Cover the cart's nose, from bumper to the driver's toes. x runs back from the front axle, y from the centre line, z from the ground.

A steel plate supports it: level at z 781.5, then sloping 32° from vertical down to z 668, in line with x 441, z 505. Fixings: M6 at (−5, ±190), M8 into the floor at (480, ±338, 505).

Passing through: strut nuts, 21 across, at (10, ±270); 20 mm spacers on the slope at y ±440, z 691 and 742; eight cables in a bundle about 20 mm thick at (145, 0); a 24 mm steering shaft at (298, −190, 740), its 45 mm joints fed from above.

The hood's flange rests on top, reaching x −124 and y ±526, with 4.8 screws at (−117, ±232) and (215, ±516). Lamps screw on at (−35, ±385) and (0, ±425).

Tyres rise to z 634. Width limit 1,300. 2,000 a year, outdoors.

Bumper, wheel flares, front deck and toe board can all be pulled from a mould in one direction, so they become one injection moulding in PP. That saves the joints between four panels. The plate carries struts and spacers, so an even 3.5 mm wall will do, and the flanks have 1.2° of draft.

The lower edge is at z 690 in front and about 760 over the wheels, at least 56 mm above the risen tyres' tops. A recess at z 785 takes the hood's flange with a 2 mm gap, and bosses below it take the hood's screws. At the back a foot lies on the floor to x 500.

The spacers pass through 21 mm holes, so their bolts clamp steel and not plastic. Holes of about 40 mm let a socket reach the strut nuts. The steering opening is about 96 x 100 mm at its narrowest, which lets the joints through. The body is about 1,200 mm wide.

The part in CadQuery (millimetres):

```python
"""Underbody."""

from math import copysign, cos, radians, sin, tan
import cadquery as cq

SIDES = (-1, 1)


def outline(points, r=0, inset=0):
    """A polygon with round corners; a point's third number is its own radius."""
    points = [(*p, r)[:3] for p in points]
    if sum(a[0] * b[1] - a[1] * b[0] for a, b in zip(points, points[1:] + points[:1])) < 0:
        points.reverse()
    spots = [cq.Vector(u, v) for u, v, _ in points]
    corners = []
    for i, (here, (*_, radius)) in enumerate(zip(spots, points)):
        a = (here - spots[i - 1]).normalized()
        b = (spots[(i + 1) % len(spots)] - here).normalized()
        there = here + cq.Vector(0, 0, 1).cross(a + b) * (inset / (1 + a.dot(b)))
        corners.append((there, radius and max(radius - inset * copysign(1, a.cross(b).z), 0)))
    face = cq.Face.makeFromWires(cq.Wire.makePolygon([c for c, _ in corners], close=True))
    for corner, radius in corners:
        if radius:
            vertex = min(face.Vertices(), key=lambda v: (v.Center() - corner).Length)
            face = face.fillet2D(radius, [vertex])
    return face


def rect(u0, u1, v0, v1):
    return [(u0, v0), (u1, v0), (u1, v1), (u0, v1)]


def about_u(half):
    return half + [(u, -v, *r) for u, v, *r in reversed(half)]


def prism(face, height, draft=0):
    return cq.Workplane(obj=cq.Solid.extrudeLinear(face, cq.Vector(0, 0, height), draft))


def block(z, points, height, draft, r=0, w=0):
    """A drafted block standing on z; w gives the room inside a wall."""
    return prism(outline(points, r, w / cos(radians(draft))), height - w, draft).translate((0, 0, z))


def pocket(floor, points, depth, draft, w=0, margin=0):
    """The tool for a drafted recess with that floor; w gives its bulge inside a wall."""
    grow = margin + depth * tan(radians(draft)) + w * tan(radians(45 - draft / 2))
    mouth = outline([(u, -v, *k) for u, v, *k in points], inset=-grow)
    return (
        prism(mouth, depth, draft)
        .rotate((0, 0, 0), (1, 0, 0), 180)
        .translate((0, 0, floor + depth - w))
    )


def silhouette(points, w=0):
    """A side view (x, z), right across the cart."""
    return prism(outline(points, inset=w), 1600).rotate((0, 0, 0), (1, 0, 0), 90).translate((0, 800, 0))


def paired(points):
    """Places on both sides of the cart."""
    return [(x, s * y) for s in SIDES for x, y in points]


def pins(z, points, d, height):
    return cq.Workplane("XY", origin=(0, 0, z)).pushPoints(points).circle(d / 2).extrude(height)


def cones(z, points, r1, r2, height):
    cone = cq.Solid.makeCone(r1, r2, height)
    return (
        cq.Workplane("XY", origin=(0, 0, z))
        .pushPoints(points)
        .eachpoint(lambda loc: cone.moved(loc), True)
    )


TYRE_R = 287
FLOOR_Z = 505
HALF_WIDTH = 590
WALL = 3.5
PLATE = 5
SMALL_PILOT = 3.8
SPACER_HOLE = 21
BEARER_X = 480
FOOT_Y = 338
KINGPIN_Y, TRAIL, CASTER, INCLINATION = 351, 15, radians(3), radians(8)
FLANGE_Z = -72
BALL_DROP = 25
BALL_Z = FLANGE_Z - BALL_DROP
NOSE_Z = 785
TOWER_TOP = NOSE_Z - WALL - PLATE
CUP = 12.5
# The kingpin axis runs from the lower ball up to the top ball
LOW_BALL_X = BALL_Z * sin(CASTER) - TRAIL * cos(CASTER)
LOW_BALL_Z = TYRE_R + BALL_Z * cos(CASTER) + TRAIL * sin(CASTER)
RISE = TOWER_TOP - CUP - LOW_BALL_Z
TOP_BALL = (LOW_BALL_X + RISE * tan(CASTER), KINGPIN_Y - RISE * tan(INCLINATION) / cos(CASTER))
TOWER_X = 10
TOE_X, TOE_ANGLE = 443, radians(32)
TOE = cq.Plane((TOE_X, 0, FLOOR_Z + WALL), (0, 1, 0), (cos(TOE_ANGLE), 0, sin(TOE_ANGLE)))
NOSE_PLAN = about_u([(-152, 190, 500), (-108, 445, 200), (45, HALF_WIDTH + 10, 300), (520, HALF_WIDTH + 10, 0)])
COWL_PLAN = about_u([(-108, 250, 90), (-45, 430, 180), (90, 505, 300), (400, 510, 0)])
LIP = 16
COWL_SCREWS = paired([(-117, 232), (215, 516)])
NOSE_SCREWS = paired([(TOWER_X - 15, 190)])
LAMP_SCREWS = paired([(-35, 385), (0, 425)])
POST_Y = 440
LEG_BOLTS = [(s * POST_Y, v) for s in SIDES for v in (215, 275)]
DECK_HOLE = (145, 0)


def toe_at(z):
    return TOE_X - (z - FLOOR_Z - WALL) * tan(TOE_ANGLE), z


def underbody_skin(w):
    """Bumper, wheel flares, front deck and toe board."""
    view = [(-300, 300), (-300, 778), (*toe_at(842), 50), toe_at(300)]
    nose = block(400, NOSE_PLAN, 500, 1.2, w=w).intersect(silhouette(view, w))
    # Round the rim of the upward faces, not the edges between them
    edges = [e for f in nose.faces().vals() if f.normalAt().z > 0.07 for e in f.Edges()]
    rim = [e for e in edges if sum(e.isSame(o) for o in edges) == 1]
    nose = nose.newObject(rim).fillet(14 - w)
    if w == 0:
        floor = block(400, rect(435, 500, -545, 545), FLOOR_Z + WALL - 400, 0.6)
    else:
        floor = block(400, rect(420, 520, -570, 570), FLOOR_Z - 400, 0.6)
    return nose.cut(pocket(NOSE_Z, COWL_PLAN, 100, 3, w, LIP + 2)).union(floor)


def underbody_outside():
    """With a seam at each end of the bumper."""
    left, right = [pocket(680, rect(-200, -60, s * 455 - 1.5, s * 455 + 1.5), 140, 0.6) for s in SIDES]
    seams = left.union(right).cut(underbody_skin(1))
    return underbody_skin(0).cut(seams)


under = silhouette([
    (-300, 380), (-300, 690), (-108, 692, 60), (-20, 760, 120), (152, 765, 60), (325, 422),
    (441, 422), (443, FLOOR_Z), (560, FLOOR_Z), (560, 380),
])
leg_holes = (
    cq.Workplane(TOE)
    .workplane(offset=30)
    .pushPoints(LEG_BOLTS)
    .circle(SPACER_HOLE / 2)
    .extrude(-45)
)

result = (
    underbody_outside()
    .cut(underbody_skin(WALL))
    .cut(under)
    .cut(block(600, rect(245, 345, -245, -138), 250, 1, 25))
    .cut(cones(NOSE_Z - 10, paired([TOP_BALL]), 21, 20, 20))
    .cut(leg_holes)
    .cut(pins(FLOOR_Z + WALL, paired([(BEARER_X, FOOT_Y)]), 9, -45))
    .cut(pins(NOSE_Z, [DECK_HOLE], 25, -10))
    .cut(pins(NOSE_Z, NOSE_SCREWS, 6.6, -10))
    .cut(pins(NOSE_Z - WALL, LAMP_SCREWS, 5.5, 10))
    # Bosses for 4.8 tapping screws
    .union(cones(NOSE_Z - 12, COWL_SCREWS, 5, 5 + 11 * 0.02, 11))
    .cut(cones(NOSE_Z - 12, COWL_SCREWS, SMALL_PILOT / 2 + 0.05, SMALL_PILOT / 2 + 0.05 - 13 * 0.01, 13))
)
```
